The left thigh of a hand-posed toy robot links a hip ball to a hinged shin. Datum: the ball's centre; x outward, y rearward, z up.

Hip: a 6 mm ball on a 3.5 mm stem from −x. A soft sleeve, 7.4 mm across, grips it from x −2.2 to 0.6 and is glued into the thigh.

Knee: axis along x through y −2, z −16; the leg's middle is x 1.5. A 5 mm pin is pressed fast into the shin's fork, whose gap is 3.2 mm and whose floor lies 5.4 mm under the axis. A 4.5 × 1.5 O-ring between thigh and pin must brake it, squeezed by a quarter of its cord.

Stops are yours to meet. Straight, the shin's slot ends 3.52 mm ahead of the axis. Bent 60 degrees, its sill stands 5.22 mm behind it, in a gap 10.6 mm wide.

Someone leaning on the robot can put 50 N through one leg. 200,000 a year.

Two joints and two stops meet in one small piece, so I mould it whole in ABS.

At the hip a 7.45 mm bore takes the sleeve from the body's side. Beyond it a spherical seat of 6.2 mm backs the ball, so a sideways push on the leg lands on hard plastic. A push from above is shared with the sleeve.

At the knee a tongue 3 mm thick ends in a round eye of 9.6 mm. Its outer face has a recess of 7.25 mm, 1.9 deep. Around a 5 mm pin that leaves 1.125 mm for the 1.5 mm cord, the quarter of squeeze asked for. The recess's wall is nearly 1.2 mm, and it takes the ring's pressure, so the shin's fork need not.

Above the eye the tongue is 7 mm wide and meets the slot's end when the knee is straight. A block 10.4 mm long over the knee meets the sill at 60 degrees. It is narrow enough for the gap. A 3.2 mm hole from the inner side cores it against sinking.

The model, in CadQuery:

```python
"""Left thigh."""

import math
import cadquery as cq

OUTER = 1
INNER = -1
DRAFT = 1
SKIN_DRAFT = 1.5
PIN_DRAFT = 0.75
HIP_X, HIP_Z = 13.5, 46
LEG_X = 15
LEG_Y = -2
KNEE_Z = 30
BALL_D = 6
PLAY = 0.2
CORD, SQUEEZE, GROOVE_W = 1.5, 0.25, 1.9  # the hinges' squeeze is a share of the cord
LINING_T = 0.7
HIP_LINING = (-2.2, 0.6)
KNEE_PIN_D = 5
KNEE_EYE_D = 9.6
TONGUE_T = 3
BOND_GAP = 0.15
THIGH = [(0, -4.8), (3, -4.3), (4.8, -2.2), (4.9, 0.6), (3.9, 3.5), (2.1, 5.3), (0, 5.8)]
THIGH_DEPTH, THIGH_FULL = {OUTER: 4.5, INNER: 3.7}, {OUTER: (2.4, 3, 1.8), INNER: (3.8, 3.6, 2.5)}
KNEE_BLOCK_L, KNEE_BLOCK_H, KNEE_BLOCK_Z, KNEE_BLOCK_R, KNEE_BLOCK_X = 10.4, 7.8, -6.3, 1.5, {OUTER: 5, INNER: 3.3}
KNEE_DISC_D, KNEE_DISC_Z, KNEE_DISC_X = 5.4, -6, {OUTER: 6.6, INNER: 5.2}
KNEECAP_W, KNEECAP_H, KNEECAP_PROUD = 4.6, 3.2, 0.6
HIP_CAP_D, HIP_CAP_Z, HIP_CAP_PROUD = 6, 1, 0.35
THIGH_CORE_D, KNEE_TONGUE_W = 3.2, 7


def tan(degrees):
    return math.tan(math.radians(degrees))


def whole(half):
    """A closed outline from its right half."""
    return [*half, *((-u, v) for u, v in half[-2:0:-1])]


def spaced(outline, inset=0.0, count=36):
    """Points at even steps on the smooth curve through an outline, moved inward by inset."""
    curve = cq.Edge.makeSpline([cq.Vector(u, v, 0) for u, v in outline], periodic=True)
    spots = [(curve.positionAt(k / count), curve.tangentAt(k / count)) for k in range(count)]
    return [(p.x - inset * t.y, p.y + inset * t.x) for p, t in spots]


def loop(points, x, arcs=2):
    """A smooth closed wire through evenly spaced points, at x."""
    ring = [cq.Vector(x, u, v) for u, v in points] * 2
    step = len(points) // arcs

    def way(k):
        return ((ring[k + 1] - ring[k - 1]) * 8 - (ring[k + 2] - ring[k - 2])) * (1 / 12)

    return cq.Wire.assembleEdges([
        cq.Edge.makeSpline(
            ring[k:k + step + 1],
            tangents=[way(k), way(k + step)],
            parameters=[float(i) for i in range(step + 1)],
            scale=False,
        )
        for k in range(3, len(points) + 3, step)
    ])


def dome(outline, depth, full, pole=0.0, wall=0.0, sections=12):
    """A cushion lofted along x from an outline to its crown over (0, pole). full: 2 is elliptic, 5 nearly square. With wall: the room inside it."""
    points, way, depth = spaced(outline, wall), math.copysign(1, depth), abs(depth) - wall
    sizes = wide, low, high = max(u for u, v in points), pole - min(v for u, v in points), max(v for u, v in points) - pole
    mean = (depth + wide) / 2
    full = [1 / (0.5 - math.log2(((mean + wall) * 2 ** (0.5 - 1 / n) - wall) / mean)) for n in full]  # an even wall at the corners too

    def left(h, n, size):
        return (1 - (h / depth) ** n) ** (1 / n) * (size - h * tan(SKIN_DRAFT))

    heights = [(depth - 0.02) * (1 - (1 - k / 500) ** 3) for k in range(501)]
    profile = [(h, left(h, full[0], wide)) for h in heights]
    run = [0.0]
    for a, b in zip(profile, profile[1:]):
        run.append(run[-1] + math.dist(a, b))
    wires = []
    for k in range(sections + 1):
        h = max(h for h, s in zip(heights, run) if s <= run[-1] * k / sections + 1e-9)
        side, below, above = (left(h, n, size) for n, size in zip(full, sizes))
        wires.append(loop([(u * side / wide, pole - below + (v - pole + low) * (below + above) / (low + high)) for u, v in points], way * h))
    return cq.Workplane(obj=cq.Solid.makeLoft(wires))


def post(at, d, start, end, draft=0.0):
    """A round boss or hole along x, of diameter d at start, which widens toward end by draft (narrows, if negative)."""
    length = abs(end - start)
    base, way = cq.Vector(start, *at), cq.Vector(math.copysign(1, end - start), 0, 0)
    if draft:
        solid = cq.Solid.makeCone(d / 2, d / 2 + length * tan(draft), length, base, way)
    else:
        solid = cq.Solid.makeCylinder(d / 2, length, base, way)
    return cq.Workplane(obj=solid)


def block(plane, w, h, r, height, draft):
    """A rectangular boss with corner radius r, which narrows by draft."""
    return (
        cq.Workplane(plane)
        .sketch().rect(w, h).vertices().fillet(r).finalize()
        .extrude(height, taper=draft)
    )


KNEE_DROP, TONGUE_X = KNEE_Z - HIP_Z, LEG_X - HIP_X


def make_left_thigh():
    part = dome(whole(THIGH), THIGH_DEPTH[OUTER], THIGH_FULL[OUTER], -0.5)
    part = part.union(dome(whole(THIGH), -THIGH_DEPTH[INNER], THIGH_FULL[INNER], -0.5))
    part = part.union(
        post((0, HIP_CAP_Z), HIP_CAP_D, 1, 6, -DRAFT)
        .intersect(dome(whole(THIGH), THIGH_DEPTH[OUTER], THIGH_FULL[OUTER], -0.5, -HIP_CAP_PROUD))
    )
    # this flat's rim stops the spread leg on the torso
    part = part.cut(cq.Workplane("YZ", origin=(HIP_LINING[0], 0, 0)).rect(30, 30).extrude(-10))

    for half, end in ((OUTER, ">X"), (INNER, "<X")):
        side = cq.Plane(origin=(0, LEG_Y, KNEE_BLOCK_Z), xDir=(0, 1, 0), normal=(half, 0, 0))
        part = part.union(
            block(side, KNEE_BLOCK_L, KNEE_BLOCK_H, KNEE_BLOCK_R, KNEE_BLOCK_X[half], DRAFT)
            .faces(end).edges().fillet(0.9)
        )
        part = part.union(
            post((LEG_Y, KNEE_DISC_Z), KNEE_DISC_D, half * 2, half * KNEE_DISC_X[half], -DRAFT)
            .faces(end).edges().fillet(0.8 if half == OUTER else 0.3)
        )
    face = LEG_Y - KNEE_BLOCK_L / 2
    front = cq.Plane(origin=(0.8, face + 0.3, KNEE_BLOCK_Z), xDir=(1, 0, 0), normal=(0, -1, 0))
    part = part.union(block(front, KNEECAP_W, KNEECAP_H, 0.9, KNEECAP_PROUD + 0.3, 25))

    # The knee's tongue, the lining's bore, the ball's seat and a core hole
    knee = (LEG_Y, KNEE_DROP)
    tongue = cq.Workplane("YZ", origin=(TONGUE_X, *knee)).circle(KNEE_EYE_D / 2).extrude(TONGUE_T / 2, both=True)
    tongue = tongue.union(
        cq.Workplane("YZ", origin=(TONGUE_X, *knee))
        .center(0, 4).rect(KNEE_TONGUE_W, 8).extrude(TONGUE_T / 2, both=True)
    )
    part = part.union(tongue)

    # The O-ring is tight in the recess and lies below the face; the pin squeezes it.
    seat_d, face = KNEE_PIN_D + 2 * (1 - SQUEEZE) * CORD, TONGUE_X + TONGUE_T / 2
    part = (
        part
        .cut(post(knee, KNEE_PIN_D + PLAY, TONGUE_X - 3, TONGUE_X + 3))
        .cut(post(knee, seat_d, face - GROOVE_W, face))
        .cut(post(knee, seat_d, face - 0.3, face, 30))
        .cut(post((0, 0), BALL_D + 2 * LINING_T + BOND_GAP / 3, HIP_LINING[1], -6, PIN_DRAFT))
        .cut(cq.Workplane("YZ").sphere((BALL_D + PLAY) / 2))
        .cut(post((LEG_Y, KNEE_DISC_Z), THIGH_CORE_D, -KNEE_DISC_X[INNER], KNEE_DISC_X[OUTER] - 2, -DRAFT))
    )
    return part


result = make_left_thigh()
```
